At each rear corner of a driverless truck, a safety scanner hangs over a round steel shoe, 76 in diameter, whose top is 30 mm above the ground. We need a piece on that shoe that meets a kerb or a pallet's corner before the scanner does. Measure from the scanner's axis, outward through the truck's corner: the scanner's housing reaches about 61, and the truck's skirt, curved at a radius of 200, is 78 away. The scanner's lower end is 46 across and comes down to 2 mm above the shoe. Its light leaves from 37 mm above the ground upward and must stay free. The truck works on indoor concrete; 400 pieces a year.

Between the shoe's top at 30 and the light at 37 there are 7 mm, so the fender is a flat plate 5 thick. It ends at 35, 2 below the beam. It is laser-cut from S355 and welded to the shoe.

It reaches 84 from the scanner's axis, 6 beyond the skirt, so an obstacle at the corner touches the fender first. It is 100 wide, and its outer corners have a radius of 45, so it slides off what it hits instead of hooking on.

A 56 mm bite clears the scanner's 46 mm end by 5 all round. The shoe's radius is 38 and the bite's 28, which leaves a band 10 wide where the fender lies on the shoe and can be welded.

The model, in CadQuery:

```python
"""Shoe fender. x runs outward from the scanner's axis; z = 0 is the shoe's top, 30 above the ground."""

import cadquery as cq

FENDER_T = 5

result = (
    cq.Workplane("XY")
    .center(47, 0)
    .rect(74, 100)
    .extrude(FENDER_T)
    .edges("|Z and <X")
    .fillet(4)
    .edges("|Z and >X")
    .fillet(45)
    .cut(cq.Workplane("XY").circle(56 / 2).extrude(FENDER_T))
)
```
